Joins a deck plate to a side plate at each corner of a small tracked robot; 20,000 a year.

- Datum: the side plate's inner face, at the middle one of three M4 holes 9.5 mm apart in a horizontal row. The side plate reaches 14.15 mm above and below that row.
- The deck plate is 4 mm thick, and its top is level with the side plate's top edge. Its M4 holes are 14.25 mm from the side plate and 9.5 mm either side of the datum, with an 11 mm square socket between them that must stay usable.
- A 25 mm round gearbox lies at the height of the datum. Its surface comes within 14.2 mm of the datum, measured along the side plate.
- Load: up to 3 N of payload, if it all lies over one corner, and up to 0.3 N m that tries to rack the corner in plan.
- The side screws are driven from outside, when a spanner no longer reaches their nuts.
- Moulds may have two side cores at most.

An angle does the job: a 3 mm back against the side plate and a 3 mm shelf, 22.5 mm deep, under the deck.

- **Racking:** the outer two side holes are 19 mm apart, so 0.3 N m puts about 16 N on each screw. Two ribs, tapering from shelf to foot, stiffen the angle.
- **Nuts:** no spanner reaches them once the frame closes. Each outer side hole therefore ends in a closed hexagon pocket, 7.1 mm across flats, in a thickened pad. It keeps the nut from turning on all six sides and leaves a 2 mm floor under it. It does not keep the nut in: a 7 mm nut has 0.1 mm of play, and the pocket opens inward, the way the screw pushes. A fingertip or a rod from below must hold each nut in until its screw has caught.
- **Socket:** an 11 mm square through the shelf keeps the deck's own socket open.
- **Width:** 28.3 mm at the shelf and slightly less below it through draft, so it just passes the gearbox.

Moulded ABS. One slide forms the back with its three holes, the other the nut pockets, which uses up the allowance.

CAD program (build123d, mm):

```python
"""Corner bracket. Its back (y = 0) lies on a side plate, its top under a cross plate; the origin is between the side screws."""

from math import radians, tan
from build123d import *

GRID = 9.5
PLATE_GAP = 0.2  # plates are this much under a whole number of grid steps
PLATE_W = 3 * GRID - PLATE_GAP
PLATE_T = 4
HOLE, HOLE_CHAMFER = 4.2, 0.4  # for M4
SQUARE = 11
DRAFT = 0.5
BRACKET_T, BRACKET_DEPTH = 3, 22.5
BRACKET_TOP = PLATE_W / 2 - PLATE_T
BRACKET_RIB_T, BRACKET_RIB_TOP, BRACKET_RIB_FOOT, BRACKET_RIB_X = 1.8, 5, 1, 4.2
NUT_POCKET_AF, NUT_POCKET_FLOOR = 7.1, 2  # a closed hexagon holds each side nut on all six flats
NUT_PAD_T, NUT_PAD_FOOT = 4.6, -5.6
DECK_SCREW_IN = 1.5 * GRID
PAIR = (-1, 1)
ON_FLOOR = (Align.CENTER, Align.CENTER, Align.MIN)


def nut_pockets_sketch():
    with BuildSketch(Plane.XZ.offset(-NUT_POCKET_FLOOR)) as pockets, GridLocations(2 * GRID, 0, 2, 1):
        RegularPolygon(NUT_POCKET_AF / 2, 6, major_radius=False, rotation=90)
    return pockets.sketch


under, foot, half = BRACKET_TOP - BRACKET_T, -PLATE_W / 2, PLATE_W / 2
lean = tan(radians(DRAFT))
slim = (under - foot) * lean
with BuildPart() as bracket:
    with BuildSketch(Plane.YZ) as section:
        back = [(0, BRACKET_TOP), (0, foot), (BRACKET_T + foot * lean, foot), (BRACKET_T + under * lean, under)]
        Polygon(*back, (BRACKET_DEPTH, under), (BRACKET_DEPTH, BRACKET_TOP), align=None)
        fillet(section.vertices().sort_by_distance((BRACKET_T, under, 0))[0], BRACKET_T / 2)
    extrude(amount=half, both=True)
    for way in PAIR:
        with BuildSketch(Plane.YZ.offset(way * BRACKET_RIB_X)):
            Polygon((0, under), (0, NUT_PAD_FOOT), (NUT_PAD_T + NUT_PAD_FOOT * lean, NUT_PAD_FOOT), (NUT_PAD_T + under * lean, under), align=None)
        extrude(amount=way * (half - BRACKET_RIB_X))
    with BuildSketch(Plane.XZ):
        Polygon((slim - half, foot), (half - slim, foot), (half, under), (half, BRACKET_TOP), (-half, BRACKET_TOP), (-half, under), align=None)
    extrude(amount=-BRACKET_DEPTH, mode=Mode.INTERSECT)
    for way in PAIR:
        for z, thick, out in ((under, BRACKET_RIB_T, BRACKET_RIB_TOP), (foot, BRACKET_RIB_T - 2 * slim, BRACKET_RIB_FOOT)):
            with BuildSketch(Plane.XY.offset(z)), Locations((way * BRACKET_RIB_X, 0)):
                Rectangle(thick, BRACKET_T + out, align=(Align.CENTER, Align.MIN))
        loft()
    with Locations((0, DECK_SCREW_IN, under)):
        Box(SQUARE, SQUARE, BRACKET_T, align=ON_FLOOR, mode=Mode.SUBTRACT)
    with Locations(Plane((0, DECK_SCREW_IN, under), x_dir=(1, 0, 0), z_dir=(0, 0, -1))), GridLocations(2 * GRID, 0, 2, 1):
        CounterSinkHole(HOLE / 2, HOLE / 2 + HOLE_CHAMFER, BRACKET_T, 90)
    with Locations(Plane.XZ), GridLocations(GRID, 0, 3, 1):
        Hole(HOLE / 2, 2 * BRACKET_T)
    extrude(nut_pockets_sketch(), amount=-NUT_PAD_T, mode=Mode.SUBTRACT)

result = bracket.part
```
